We need a sacrificial stop for a robot's elbow, fixed in an aluminium arm, which two cast aluminium lugs on the elbow run against at the ends of travel. From the arm's pad, its seat is a 32 mm bore, 54 mm deep. An M8 set screw enters from the side, 34 mm below the pad. A polyurethane sleeve with a 19.6 mm bore, 26 mm across, starts level with the pad and is 32 mm high; the lugs meet its top 14 mm. The elbow's face passes 38 mm above the pad. The lugs strike at 138 mm from the elbow axis, where the drive can push with 2,500 N m. In a full-speed crash the lugs and the arm must survive, and this part is then replaced. Make 300 a year, plus spares.

The pin must be weaker than the aluminium on either side and bend a long way without tearing. That asks for soft steel, so I take normalised S355, turned from bar and zinc plated.

The shank fills the 32 mm bore for 48 mm and spreads the force in the casting. It ends 6 mm below the pad, so the 20 mm stem has a longer free length to bend. A 2.5 mm radius at its root keeps it from cracking there.

The stem yields fully at about 355 × 20³ ÷ 6 ÷ 28.5 mm = 17 kN. As it leans, contact moves toward its root and the steel hardens, so the force climbs toward 30 kN. The drive's peak gives 18 kN, so a hard push may already bend it slightly.

The set screw enters a groove 10 mm wide and holds the pin in place. Once it is backed out, a bent pin can be pulled, but only with the elbow off the arm: the pin must rise 54 mm to leave its bore, and the elbow's face, which covers it at every angle, leaves 6 mm above its tip. The elbow and all it carries must hang from a hoist before they are unbolted.

The part in CadQuery (millimetres):

```python
"""Stop pin. The elbow's stop. In a crash its stem bends at about 30 kN, takes a full-speed blow in four degrees of the elbow's turn and spares the lugs; it is then changed. z = 0 is the floor of its bore, 54 mm below the arm's pad, and the stem points to +z."""

import cadquery as cq

PLAY = 0.04  # a spigot is this much under its H7 seat
EDGE = 0.5  # lead-in chamfer of turned pieces and pegs
BUFFER, STOP_D = (26, 32), 20  # diameter and length of the sleeve on a stop, and the peg that carries it
PIN_SHANK = (32, 48)
PIN_SINK = 6
PIN_ROOT = 2.5
PIN_GROOVE = (28, 15, 25)
PIN_LENGTH = PIN_SHANK[1] + PIN_SINK + BUFFER[1]

shank_r = (PIN_SHANK[0] - PLAY) / 2
groove_r = PIN_GROOVE[0] / 2
stop_r = STOP_D / 2

# half section: x is the radius, y the place on the axis
pin = (
    cq.Workplane("XZ")
    .moveTo(0, 0)
    .lineTo(shank_r - EDGE, 0)
    .lineTo(shank_r, EDGE)
    .lineTo(shank_r, PIN_GROOVE[1] - EDGE)
    .lineTo(shank_r - EDGE, PIN_GROOVE[1])
    .lineTo(groove_r, PIN_GROOVE[1])
    .lineTo(groove_r, PIN_GROOVE[2])
    .lineTo(shank_r - EDGE, PIN_GROOVE[2])
    .lineTo(shank_r, PIN_GROOVE[2] + EDGE)
    .lineTo(shank_r, PIN_SHANK[1] - EDGE)
    .lineTo(shank_r - EDGE, PIN_SHANK[1])
    .lineTo(stop_r + PIN_ROOT, PIN_SHANK[1])
    .tangentArcPoint((-PIN_ROOT, PIN_ROOT), relative=True)
    .lineTo(stop_r, PIN_LENGTH - EDGE)
    .lineTo(stop_r - EDGE, PIN_LENGTH)
    .lineTo(0, PIN_LENGTH)
    .close()
    .revolve(360, (0, 0, 0), (0, 1, 0))
)

result = pin
```
